In a robotic mower this shaft joins a direct-drive motor to the blade's hub and turns at 2,500 rpm, 3,000 at most, with 0.7 N m at peak in both directions. Heights count up from the blade's underside, in mm: the hub has a 10 bore up to 14, two opposed M5 set screws at 7.5 and a retaining washer under its lower face; a 12 mm lip seal sits at 16 to 23; 6001 bearings (12 bore, 8 wide) at 25 and 58; and a magnet rotor of 33 bore at 37 to 51. The shaft enters from above through the lower bearing, its lower end meets wet grass, and 2,000 a year are needed.

Wet grass at one end and bearing fits at the other suggest stainless steel, and 303 turns well. The shaft is turned from each end, the second time held by the rotor seat, so that both bearing seats run true to it.

Sizes step up from below. The hub end is 9.96 mm, and the seal's track 11.96 mm, so it passes through the lower bearing without being scratched. Both bearing seats are 12.008 mm, a light press. A 16 mm collar between them gives each inner ring a shoulder.

Bare 303 won't do for the seal's track. At 2,500 rpm the lip rubs at 1.6 m/s in wet grit, which calls for at least 45 HRC, and 303 bar usually has less than 25: the lip would wear a groove and let water into the motor. Turning also leaves a fine spiral, which pumps water inward in one of the two directions. So the track, from 15 to 24, is turned to 11.86 mm, hard-chromed with the rest of the shaft masked, and plunge-ground to 11.96 mm. That leaves 0.05 mm of chrome, harder than 60 HRC, and no spiral. The model gives the track's finished size.

The track's lead-in starts at 11.4 mm, but the free lip measures only about 11 mm and could be cut on the step at 14. The seal therefore goes in last, from below, over a tapered sleeve that is slipped on the hub end and is 12 mm wide at the step.

The rotor is bonded on a 32.96 mm seat against a 36 mm flange, which sets its height.

Two milled flats, 8 mm apart, face the set screws; being opposed, they keep the shaft balanced. An M4 thread in the end takes the screw that holds the hub. At the flats, 0.7 N m causes only about 7 MPa of shear.

The model, in build123d:

```python
"""Blade shaft."""

import math
from build123d import *

PRESS, SLIP = 0.008, 0.04  # on a shaft's diameter
BLADE_HUB_TOP = 14
SPINDLE_END_D, SPINDLE_D, SPINDLE_FLAT, SPINDLE_COLLAR_D = 10, 12, 1, 16
LOW_BEARING_Z = 25
STATOR_Z = 39
HIGH_BEARING_Z = 58
STACK = 10
ROTOR_BORE = 33


def rounded(corners, inset=0.0, least=1.0):
    """The face inside corners (x, y, radius) that run anticlockwise, moved in by inset; no round corner gets tighter than least."""
    ends = []
    for k, (x, y, *radius) in enumerate(corners):
        here = Vector(x, y)
        come, go = (here - Vector(*corners[k - 1][:2])).normalized(), (Vector(*corners[(k + 1) % len(corners)][:2]) - here).normalized()
        turn = math.atan2(come.cross(go).Z, come.dot(go))
        left, inward = math.copysign(1, turn), Vector(-come.Y - go.Y, come.X + go.X)
        here += inward * (inset / (1 + come.dot(go)))
        r = max(radius[0] - left * inset, least) if radius and radius[0] else 0
        reach = r * math.tan(abs(turn) / 2)
        ends.append((here - come * reach, here + inward.normalized() * (left * r * (1 / math.cos(turn / 2) - 1)), here + go * reach, r))
    edges = []
    for k, (start, middle, end, r) in enumerate(ends):
        edges += [Edge.make_three_point_arc(start, middle, end)] if r else []
        edges.append(Edge.make_line(end, ends[(k + 1) % len(ends)][0]))
    return Face(Wire(edges))


def revolved(section, inset=0.0):
    """A section (radius, z) turned about Z."""
    with BuildPart() as body:
        with BuildSketch(Plane.XZ):
            add(rounded(section, inset))
            Rectangle(1000, 1000, align=(Align.MAX, Align.CENTER), mode=Mode.SUBTRACT)
        revolve(axis=Axis.Z)
    return body.part


def tapped(d, drill, thread, depth, face):
    """A blind threaded hole down from a face, with the drill's point."""
    return revolved([(0, face - depth - 0.3 * drill), (drill / 2, face - depth), (drill / 2, face - thread), (d / 2, face - thread), (d / 2, face), (0, face)])


def block(x0, x1, y0, y1, z0, z1):
    return Solid.make_box(abs(x1 - x0), abs(y1 - y0), abs(z1 - z0), Plane((min(x0, x1), min(y0, y1), min(z0, z1))))


# The seal's track is turned to 11.86, hard-chromed and plunge-ground to this size
SEAL_TRACK_D = SPINDLE_D - SLIP  # it passes through the lower bearing untouched

end, r, collar, seat, rotor_z = (SPINDLE_END_D - SLIP) / 2, (SPINDLE_D + PRESS) / 2, SPINDLE_COLLAR_D / 2, (ROTOR_BORE - SLIP) / 2, STATOR_Z - 2
with BuildPart() as shaft:
    add(revolved([(0, 0.5), (end - 0.5, 0.5), (end, 1), (end, BLADE_HUB_TOP), (r - 0.3, BLADE_HUB_TOP), (SEAL_TRACK_D / 2, BLADE_HUB_TOP + 1), (SEAL_TRACK_D / 2, LOW_BEARING_Z - 1), (r, LOW_BEARING_Z),
                  (r, LOW_BEARING_Z + 8), (collar, LOW_BEARING_Z + 8), (collar, rotor_z - 2), (seat + 1.5, rotor_z - 2), (seat + 1.5, rotor_z),
                  (seat, rotor_z), (seat, rotor_z + STACK + 3.5), (seat - 0.5, rotor_z + STACK + 4), (collar, rotor_z + STACK + 4), (collar, HIGH_BEARING_Z), (r, HIGH_BEARING_Z), (r, HIGH_BEARING_Z + 7.5), (r - 0.5, HIGH_BEARING_Z + 8), (0, HIGH_BEARING_Z + 8)]))
    add([block(side * (SPINDLE_END_D / 2 - SPINDLE_FLAT), side * SPINDLE_END_D, -6, 6, 0, BLADE_HUB_TOP - 2) for side in (1, -1)], mode=Mode.SUBTRACT)
    add(Rot(180, 0, 0) * tapped(4, 3.3, 12, 15, -0.5), mode=Mode.SUBTRACT)

result = shaft.part
```
